- Lower side member of a wheeled sink cabinet. The left and right sides mirror each other.
- Length between the posts' faces: 505.2 mm. At each end an M5 screw projects 12 mm, 12.7 mm from the rail's underside and outer face.
- A 6 mm side panel stands in the rail: mid-plane 12.7 mm from the outer face, lower edge 6 mm below the rail's top.
- A floor sheet rests on the innermost 8.2 mm of the top, 25.4 mm above the underside.
- Castor plates lie against the underside at both ends, with 4.8 mm screws 28.6 and 64.6 mm from each end, on the centre line, entering 18 mm.
- Each castor plate pushes up with as much as 450 N, within 77 mm of the end.
- Water may run down the panel. 1,000 a year.

One piece can serve both sides if it is symmetrical about the panel's plane and from end to end, so the groove and all holes sit on the centre line.

It is a 25.4 mm square 6063-T6 extrusion, sawn, drilled and anodised. The groove is 6.6 wide and 6 deep, and the panel stands on its floor. Beside it the flat top leaves more than the 8.2 mm that the sheet needs.

The four castor screws get 3.8 mm pilots, 20 deep. They cut thread in the 2 mm wall and again in the boss round the central port, which a plain tube wouldn't offer. That port is tapped M5 for 14 mm at both ends.

With both castors pushing at once, the rail bends under at most 450 x 77 = 35 N·m. Its section modulus is about 1,300 mm³, and 1,100 at a hole, so the stress stays under 35 MPa.

Water from the panel runs through the slit into the port, where the end screws would hold back some 6 ml. So the rail has a 5 mm drain hole at mid-length, on the centre line, drilled 20 deep from the underside so that it opens the port and the groove. This hole empties only the middle of the port, as the castor screws dam it too and would keep over 1 ml near the ends, where the castor plates cover the underside. So once those screws are in, and before the panel, the slit is filled with silicone sealant for 70 mm from each end, flush with the groove's floor.

The part in FreeCAD (millimetres):

```python
"""Bottom side rail, along Z from one end at Z = 0.

Its top faces +Y. X = Y = 0 is the port's axis, 12.7 mm from the underside and the outer face.
"""

import FreeCAD as App
import Part
from FreeCAD import Vector

BAR, BAR_R, WALL = 25.4, 1, 2
GROOVE, GROOVE_DEPTH = 6.6, 6  # panel groove
PORT, SLIT, TAP, TAP_DEPTH = 4.2, 2.1, 5, 14  # screw port for M5
HALF = BAR / 2
SEAT = HALF - GROOVE_DEPTH - WALL
PILOT_48 = 3.8
PILOT_DEPTH = 20  # tapping screws bite in the wall and in the port's boss
DRAIN, DRAIN_DEPTH = 5, 20  # opens port and groove; sealant in the slit keeps the port's ends dry
DEPTH = 556
IN_Y = DEPTH / 2 - BAR
GUSSET_HOLES = (54, 90)
LENGTH = 2 * IN_Y


def from_ends(length, distances):
    return [z for d in distances for z in (d - BAR, length - d + BAR)]


def rounded_bar(width, radius, length):
    box = Part.makeBox(width, width, length, Vector(-width / 2, -width / 2, 0))
    upright = [e for e in box.Edges if abs(e.tangentAt(e.FirstParameter).z) > 0.9]
    return box.makeFillet(radius, upright)


def profile(length):
    """The extruded bar, with its panel groove and screw port."""
    tube = rounded_bar(BAR, BAR_R, length)
    inside = BAR - 2 * WALL
    cavity = rounded_bar(inside, 0.5, length)

    # groove walls and floor, with the screw port's boss below
    groove_x = GROOVE / 2 + WALL
    port_r = PORT / 2 + WALL
    sides = Part.makePolygon([
        Vector(port_r, 0, 0),
        Vector(port_r, SEAT, 0),
        Vector(groove_x, SEAT, 0),
        Vector(groove_x, HALF, 0),
        Vector(-groove_x, HALF, 0),
        Vector(-groove_x, SEAT, 0),
        Vector(-port_r, SEAT, 0),
        Vector(-port_r, 0, 0),
    ])
    arc = Part.Arc(Vector(-port_r, 0, 0), Vector(0, -port_r, 0), Vector(port_r, 0, 0))
    boss = Part.Face(Part.Wire(sides.Edges + [arc.toShape()])).extrude(Vector(0, 0, length))

    groove = Part.makeBox(GROOVE, 2 * GROOVE_DEPTH, length, Vector(-GROOVE / 2, HALF - GROOVE_DEPTH, 0))
    port = Part.makeCylinder(PORT / 2, length)
    slit = Part.makeBox(SLIT, HALF, length, Vector(-SLIT / 2, 0, 0))
    section = tube.cut(cavity).fuse(boss).removeSplitter()
    return section.cut(groove).cut(port).cut(slit).removeSplitter()


def bar(length, pilots, d):
    up = Vector(0, 1, 0)
    shape = profile(length)
    for z in pilots:
        shape = shape.cut(Part.makeCylinder(d / 2, PILOT_DEPTH, Vector(0, -HALF, z), up))
    drain = Part.makeCylinder(DRAIN / 2, DRAIN_DEPTH, Vector(0, -HALF, length / 2), up)
    near_tap = Part.makeCylinder(TAP / 2, TAP_DEPTH)
    far_tap = Part.makeCylinder(TAP / 2, TAP_DEPTH, Vector(0, 0, length - TAP_DEPTH))
    return shape.cut(drain).cut(near_tap).cut(far_tap).removeSplitter()


result = bar(LENGTH, from_ends(LENGTH, GUSSET_HOLES), PILOT_48)
Part.show(result)
```
